Punches hang in a press brake's ram by their tangs, each pressed home by a clamp plate 40 thick. When the plate lets go, it moves 0.8 mm off the tang, and the punch must neither fall nor drop by more than 0.5 mm, yet it must still slide along the ram. Design the catch, which sits on the plate. The plate's outer face has a groove 8 deep and 35.2 high, with an M5 thread at mid-height. From the groove's lower edge upward, a window 10.5 high and 61.5 long goes through to the tang. The tang has a groove 3 deep, from 1.9 below that edge to 6.3 above it. One catch must hold a 16 kg punch alone. We need 820 a year.

The catch has to reach through 32 mm of plate and into the tang's groove. I make it in one piece: a body 80 x 35 x 15 that fills the plate's groove, with a nose 50 wide and 6 high at its lower edge.

The nose is 34.5 long, so it enters the tang's groove by 2.5 and clears its floor by 0.5. With the plate open, about 1.7 mm still holds. Its top is 0.2 mm below the groove's upper side, so a released punch drops only that far and then slides on the flat nose.

A 16 kg punch bends the nose with 160 N at 33 mm, or 18 N/mm². C45 resists the rubbing. The key is sawn from bright flat bar and milled. The M5 screw's head is sunk, and the outer edges are rounded to 6 mm.

The model, in build123d:

```python
"""Safety key."""

from functools import cache
from build123d import *

UP = (0, 0, 1)
BACK = (0, 1, 0)
CUT = Mode.SUBTRACT


def span(size, middle=0):
    """The two ends of a size about its middle."""
    return middle - size / 2, middle + size / 2


CLEARANCE = {3: 3.4, 4: 4.5, 5: 5.5, 6: 6.6, 8: 9, 10: 11, 12: 13.5, 16: 17.5, 20: 22, 24: 26, 30: 33, 36: 39}
COUNTERBORE = {5: 10, 6: 11, 8: 15, 10: 18, 12: 20, 16: 26, 20: 33, 36: 58}
PUNCH_TANG = 20
RAM_T = 100
RAM_FACE, RAM_BACK = span(RAM_T)
KEY_L = 80
KEY_H = 35
KEY_T = 15
KEY_SUNK = 8
KEY_R = 6  # that of a stock corner-rounding cutter
KEY_NOSE_L = 50
KEY_NOSE_H = 6


def at(point, way=UP):
    """A place whose z axis points along way."""
    return Location(Plane(origin=point, z_dir=way))


def block(xs, ys, zs, mode=Mode.ADD):
    """A box between two x, two y and two z."""
    with Locations((min(xs), min(ys), min(zs))):
        Box(*(abs(b - a) for a, b in (xs, ys, zs)), align=Align.MIN, mode=mode)


def outline(corners):
    """A polygon of corners (u, v) or (u, v, radius)."""
    area = sum(a[0] * b[1] - b[0] * a[1] for a, b in zip(corners, [*corners[1:], corners[0]]))
    with BuildSketch() as shape:
        Polygon(*[c[:2] for c in corners[::1 if area > 0 else -1]], align=None)
        for u, v, radius in (c for c in corners if len(c) == 3 and c[2]):
            fillet(shape.vertices().sort_by_distance((u, v, 0))[0], radius)
    return shape.sketch


def prism(axis, corners, ends, mode=Mode.ADD):
    """An outline extruded along X (corners in y, z), Y (x, z) or Z (x, y)."""
    plane = {"X": Plane.YZ.offset(min(ends)), "Y": Plane.XZ.offset(-max(ends)), "Z": Plane.XY.offset(min(ends))}[axis]
    extrude(plane * outline(corners), abs(ends[1] - ends[0]), dir=plane.z_dir, mode=mode)


def boss(points, way, diameter, length, mode=Mode.ADD):
    """Cylinders that start at the points and run along way."""
    with Locations(*[at(point, way) for point in points]):
        Cylinder(diameter / 2, length, align=(Align.CENTER, Align.CENTER, Align.MIN), mode=mode)


def drill(points, way, diameter, depth):
    """Holes; tapped ones are drawn at their major diameter."""
    boss(points, way, diameter, depth, CUT)


def screw_holes(points, way, thread, depth, sunk=0):
    """Clearance holes, counterbored if the head is sunk."""
    drill(points, way, CLEARANCE[thread], depth)
    if sunk:
        drill(points, way, COUNTERBORE[thread], sunk)


@cache
def make_safety_key():
    """Its nose stands in the tang's groove, so that a loosened punch can't fall, but slides along the ram and out at its end.
    The origin is the middle of the body's inner face, which lies on the floor of the plate's groove; the tang is toward +y."""
    low, high = span(KEY_H)
    with BuildPart() as key:
        prism("X", [(0, low), (0, high), (-KEY_T, high, KEY_R), (-KEY_T, low, KEY_R)], span(KEY_L))
        block(span(KEY_NOSE_L), (0, -RAM_FACE - KEY_SUNK - PUNCH_TANG / 2 + 2.5), (low, low + KEY_NOSE_H))
        screw_holes([(0, -KEY_T, 0)], BACK, 5, KEY_T, KEY_T - KEY_SUNK)
    return key.part


result = make_safety_key()
```
